One hand lifts a 15 kg robotic mower by this part, at the tail of a body that only floats on its chassis. The pull, 150 N and twice that with a jerk, must go into the chassis and not through the body's joints, but only after the body has risen 10 mm, so that lift sensors trip first. The body has two seats for 3.5 mm screws from behind, 80 mm apart and 100 mm above the ground; its lower edge is at 74 mm. Measured forward from these seats, a chassis ledge 104 mm wide begins at 19 mm, with its underside 158 mm above the ground and 2 mm lower from 33 mm on, and the chassis wall below it stands at 41.4 mm. Screw bosses stand from 57 mm to either side. The body also shifts 10 mm every way: 6 mm freely, and the last 4 mm against rubber buffers, which take 2 J there in a collision. It gets wet and dirty; 40,000 a year.

The hand pulls low and the chassis takes the load high, so I join a foot and a hook by one upright web, 3.5 mm thick. The body holds it by two screws, which only keep it in place and from tipping.

The foot lies just under the body's edge, 110 mm wide for four fingers. Its two long lower edges, at the foot's rear and at the web's front, have a radius of 1.5 mm, since square ones would dig into the fingers. The hook's top is at 146 mm, 12 mm under the ledge. With the body shifted forward, it meets the lower part of the chassis, at 156 mm, and 156 - 146 = 10 mm of free lift remain; a hook only 10 mm under the ledge would leave 8 mm there, 2 mm short of the need. With the body centred, the tail rises 12 mm. The body tips about its front joints, 310 mm from the rear ones and 423 mm from the ledge, so the rear joints rise 12 x 310 / 423 = 8.8 mm and don't reach their stops at 10 mm.

The hook reaches 31 mm forward of the seats. That overlaps the ledge by 12 mm, and by 2 mm when the body has shifted fully back. But the hook lies 80 mm below the joints, so it swings back by 80 x 12 / 423 = 2.3 mm as the tail rises, and would then miss the ledge. Only a collision shifts the body that far. Buffers that take 2 J in 4 mm end at about 2 x 2 / 0.004 = 1,000 N, so a 300 N jerk squeezes them by 4 x 300 / 1,000 = 1.2 mm, or up to 2 mm, since rubber starts softer. In a lift, 12 - 6 - 2 - 2.3 = 1.7 mm of overlap remain. That is little, so a first mower must be lifted with a backward jerk to prove it. Shifted forward, the hook still clears the chassis wall, by 0.4 mm. Its 89 mm width clears the bosses in the same way.

Four gussets stiffen the 4 mm hook from beneath, and ribs behind the web support the foot. With a 300 N jerk on the hook's very tip, the bare web between them sees 300 x 21.3 / 218 = 29 MPa, which PP-GF30 carries. All of it draws straight off the web, forward or backward.

The model, in CadQuery:

```python
"""Carrying handle. Its z points forward from the web's back, which lies 8 mm forward of the body's seats; its y is the height above the ground. HANDLE_X, HANDLE_SEAT and LEDGE_X are measured forward from the drive axle. The foot lies under the tail's hem; the hook meets the chassis' ledge once the body has risen far enough to trip the lift sensors."""

import math
import cadquery as cq

WALL = 3.5  # body
DRAFT = 1  # degrees
PILOT = {2.2: 1.7, 2.9: 2.3, 3.5: 2.8, 4.2: 3.3}  # cored holes for thread-forming screws
BOSS = {2.2: 5, 2.9: 6.4, 3.5: 7.6, 4.2: 9}
HANDLE_X, HANDLE_Z, HANDLE_W, HANDLE_SCREW, HANDLE_SEAT = -219, 70, 110, (40, 100), -227  # the carrying handle inside the tail: its web's back, its foot, and the body's seat for it
TUB_T = 4
SPLIT = 162
LEDGE_X = -208
LEDGE_STEP = 2  # in front of the ledge, the chassis' underside is this much lower
POST_LIFT = 10
POST_BUMP = 10
FINGER_R = 1.5  # along the foot's two long lower edges, which press on the fingers


def tan(degrees):
    return math.tan(math.radians(degrees))


def turned(profile):
    """The profile (radius, z), turned about Z."""
    return cq.Workplane("XZ").polyline(profile).close().revolve(360, (0, 0, 0), (0, 1, 0)).val()


def at_screws(shape):
    """The shape at each of the handle's screws."""
    points = [(side * HANDLE_SCREW[0], HANDLE_SCREW[1]) for side in (1, -1)]
    return cq.Workplane("XY").pushPoints(points).eachpoint(lambda loc: shape.moved(loc))


w, foot, top, seat, reach = HANDLE_W / 2, HANDLE_Z, SPLIT - TUB_T - LEDGE_STEP - POST_LIFT, HANDLE_SEAT - HANDLE_X, LEDGE_X + POST_BUMP + 2 - HANDLE_X

# Web
web_points = [(w, foot), (w, foot + 40), (w - 10, top), (10 - w, top), (-w, foot + 40), (-w, foot)]
web = (
    cq.Sketch()
    .face(cq.Wire.makePolygon([cq.Vector(x, y, 0) for x, y in web_points], close=True))
    .vertices(">>Y[1]")
    .fillet(20)
    .reset()
    .vertices("<Y or >Y")
    .fillet(1)
    .reset()
)
handle = cq.Workplane("XY").placeSketch(web).extrude(WALL, taper=DRAFT)

# Foot and hook
foot_profile = cq.Sketch().rect(HANDLE_W, 3.6).vertices().fillet(1).reset()
hook_profile = cq.Sketch().rect(HANDLE_W - 21, 4).vertices().fillet(1).reset()
handle = handle.union(
    cq.Workplane("XY", origin=(0, foot + 1.8, 0)).placeSketch(foot_profile).extrude(seat - WALL, taper=0.6)
).union(
    cq.Workplane("XY", origin=(0, top - 2, 0)).placeSketch(hook_profile).extrude(reach, taper=0.6)
)

# Ribs and screw bosses
ribs = (
    cq.Workplane("XY")
    .pushPoints([(x, foot + 19.5) for x in (-HANDLE_SCREW[0], -14, 14, HANDLE_SCREW[0])])
    .rect(2, 37)
    .extrude(seat + 0.3, taper=0.6)
)
boss = turned([(0, seat), (BOSS[3.5] / 2, seat), (BOSS[3.5] / 2 - seat * tan(0.6), 0), (0, 0)])
handle = handle.union(ribs).union(at_screws(boss))

# gussets under the hook
gussets = (
    cq.Workplane("XY", origin=(0, 0, 1))
    .pushPoints([(x, top - 14) for x in (-36, -12, 12, 36)])
    .rect(2.2, 26)
    .extrude(reach - 1, taper=0.6)
)
gusset_profile = (
    cq.Workplane("YZ")
    .polyline([(top - 27, 1), (top, 1), (top, reach - 1), (top - 4, reach - 1), (top - 27, WALL)])
    .close()
    .extrude(w, both=True)
)
handle = handle.union(gussets.intersect(gusset_profile))

# Pilot holes, with a lead-in at the mouth
floor, lead = WALL + 1, 0.4
pilot = turned([
    (0, seat),
    (PILOT[3.5] / 2 + lead, seat),
    (PILOT[3.5] / 2, seat + lead),
    (PILOT[3.5] / 2 - (floor - seat) * tan(0.55), floor),
    (0, floor),
])
handle = handle.cut(at_screws(pilot))

# A trough under the foot, 0.02 clear of its drafted faces, so that only its two rounded corners cut
rear, front = seat - WALL - 0.02, WALL + 0.02
trough = (
    cq.Workplane("YZ")
    .polyline([
        (foot + 3, front + 3),
        (foot - 3, front + 3),
        (foot - 3, rear - 3),
        (foot + 3, rear - 3),
        (foot + 3, rear),
        (foot + 0.1, rear),
        (foot - 0.02, 0),
        (foot + 0.04, front),
        (foot + 3, front),
    ])
    .close()
    .extrude(w + 1, both=True)
    .edges(cq.selectors.BoxSelector((-1, foot, rear - 0.5), (1, foot + 0.2, front + 0.5)))
    .fillet(FINGER_R)
)
handle = handle.cut(trough)

result = handle
```
